Each axis of a tilting rotary table is turned by a worm, which must also hold the load when power fails. Zero on its axis is opposite the wheel's centre; plus is toward the spur gear. Millimetres throughout.

- Bronze wheel: 72 teeth, module 2, centres 88, one tooth per worm turn. It will be cut to suit your thread.
- Thrust: 200 N m at the wheel gives 2.8 kN, either way.
- Two 17 bore taper bearings with a spacer, −85.5 to −51; behind them a nut M17 × 1, 9 thick.
- Needle bearing for a 20 shaft, 64 to 80; lip seal, 92 to 99.
- Spur gear: 16 bore, key 5 × 5 × 10, from 102 to 114.
- Motors: the tilt motor has a holding brake, the rotary motor none.

The bearings can be shifted 4 toward the gear. That must take up 0.13 of tooth wear with the centres unchanged. The worm goes in gear end first through a 38 bore. It runs in oil at up to 2,400 rpm. Yearly need: 600.

Holding without power sets the lead. The centres leave a 32 mm pitch diameter, on which a single thread of module 2 climbs at 3.6°. At a friction of 0.10 the friction angle is about 6°, so the wheel cannot drive a worm at rest. Below a friction of 0.0625 × cos 20° = 0.059 it can, and a polished worm running in oil has less than that. If power fails in motion, the thread alone will not surely stop the load. The tilt motor's brake must do so; work on the rotary axis, whose motor has no brake, must be balanced about that axis.

To take up wear, the two flanks have leads of 6.183 and 6.383 mm. The thread thickens toward the bearings by 0.2/6.28 = 0.032 mm per millimetre, so a 4 mm shift closes 0.13 mm. The thread is 44 mm long and still covers the mesh after that shift. The 26 mm necks beside it lie below its 27 mm root, so the threading tool runs out freely.

The thread is finish-turned in 31CrMoV9, then nitrided. Nitriding distorts little, so the flanks need only polishing. The journals are ground. A shoulder at −51 takes the thrust toward the bearings, and the nut takes it the other way. A cone leads the 20 mm journal through its seal. The gear seat ends 0.2 mm inside the gear's face, so a washer on the M6 end thread grips the gear.

The part in build123d (millimetres):

```python
"""Worm."""

from collections import namedtuple
from math import pi, radians, tan
from build123d import *

Holes = namedtuple("Holes", "at way d depth pitch seat sink through ream", defaults=(0, None, 0, False, False))
Turned = namedtuple("Turned", "outside inside grooves cones edge", defaults=((), {}, 0.5))
DOWN = (0, 0, -1)
CONE_SLOPE = 2
RUN_OUT = 2  # pitches of drilled hole under a thread
MODULE = 2
WORM_PITCH_D = 32
PRESSURE_ANGLE = 20
LEADS = {side: pi * MODULE + side * 0.1 for side in (-1, 1)}  # the thread thins toward the spur gear, 0.032 a millimetre
WORM_D, WORM_ROOT, WORM_HALF = WORM_PITCH_D + 2 * MODULE, WORM_PITCH_D - 2.5 * MODULE, 22
WORM_SHOULDER = -51
TAPER_WIDTH = 13.25
RIB = 8
NUT_AT = WORM_SHOULDER - 2 * TAPER_WIDTH - RIB
GEAR_AT = 102
GEAR_END = 114
KEY_WIDTH, KEY_LENGTH, KEY_FLOOR, KEY_AT = 5, 10, 5, 108  # DIN 6885
WORM = Turned((NUT_AT - 12, (17, NUT_AT + 0.5), (15.4, NUT_AT + 3), (17, WORM_SHOULDER), (26, -WORM_HALF), (WORM_D, WORM_HALF), (26, 54), (20, GEAR_AT), (15.98, GEAR_END - 0.2)),
              (NUT_AT - 12, (0, GEAR_END - 0.2)), cones={(20, GEAR_AT): 1}, edge=0.3)
WORM_THREAD = Holes([(0, 0, GEAR_END - 0.2)], DOWN, 6, 12, 1)


def corners(steps):
    z, points = steps[0], []
    for d, end in steps[1:]:
        points += [(d / 2, z), (d / 2, end)]
        z = end
    return points


def corner_cut(piece, r, z):
    rise = piece.cones.get((2 * r, z))
    return (rise, CONE_SLOPE * rise) if rise else (piece.edge, piece.edge)


def section(piece):
    """Half section of a turned piece, with a chamfer or a cone at each outer corner."""
    square, points = [Vector(p) for p in corners(piece.outside) + corners(piece.inside)[::-1]], []
    for a, b, c in zip(square[-1:] + square, square, square[1:] + square):
        rise, run = corner_cut(piece, b.X, b.Y)
        outer = (b - a).cross(c - b).Z > 0 and min(b.X, (b - a).length, (c - b).length) > piece.edge
        points += [b + (p - b).normalized() * (run if p.X == b.X else rise) for p in (a, c)] if outer else [b]
    with BuildSketch(Plane.XZ) as half:
        Polygon(*points, align=None)
        for mouth, root, z, width in piece.grooves:
            with Locations((mouth / 2, z)):
                Rectangle(abs(mouth - root), width, mode=Mode.SUBTRACT)
    return half.sketch


def outline(points, plane=Plane.XY):
    """A polygon; a third number rounds its corner."""
    with BuildSketch(plane) as shape:
        Polygon(*[p[:2] for p in points], align=None)
        for x, y, r in (p for p in points if len(p) == 3):
            fillet(shape.vertices().sort_by_distance((x, y, 0))[0], r)
    return shape.sketch


def drill(*patterns):
    for h in patterns:
        runs = [h.seat] if h.seat else []
        runs.append((h.d, h.depth))
        if h.pitch and not h.through:
            runs.append((h.d - h.pitch, h.depth + RUN_OUT * h.pitch))
        points = corners((0, *runs))
        if h.sink:
            points[:1] = (h.sink / 2, 0), (h.d / 2, (h.sink - h.d) / 2)
        tool = revolve(outline([(0, 0), *points, (0, runs[-1][1])], Plane.XZ), mode=Mode.PRIVATE)
        with Locations(*[Plane(p, z_dir=h.way) for p in h.at]):
            add(tool, mode=Mode.SUBTRACT)


def flank_place(r, side):
    return side * (pi * MODULE / 4 + (r - WORM_PITCH_D / 2) * tan(radians(PRESSURE_ANGLE)))


def worm_groove(turn):
    """One turn of the groove, each flank at its own lead."""
    root, tip = WORM_ROOT / 2, WORM_D / 2 + 0.5
    rails = [Edge.make_helix(LEADS[side], LEADS[side], r, (0, 0, turn * LEADS[side] + flank_place(r, side)))
             for r, side in ((root, -1), (tip, -1), (tip, 1), (root, 1))]
    walls = [Face.make_surface_from_curves(a, b) for a, b in zip(rails, rails[1:] + rails)]
    ends = [Face(Wire.make_polygon([rail @ t for rail in rails])) for t in (0, 1)]
    return Solid(Shell(walls + ends)).fix()


turns = int(WORM_HALF / pi / MODULE) + 1
with BuildPart() as worm:
    revolve(section(WORM).rotate(Axis.Z, 90))
    with BuildSketch(Plane.YZ.offset(KEY_FLOOR)):
        with Locations((0, KEY_AT)):
            SlotOverall(KEY_LENGTH, KEY_WIDTH, rotation=90)
    extrude(amount=KEY_WIDTH, mode=Mode.SUBTRACT)
    drill(WORM_THREAD)
    for turn in range(-turns, turns):
        add(worm_groove(turn), clean=False, mode=Mode.SUBTRACT)

result = worm.part
```
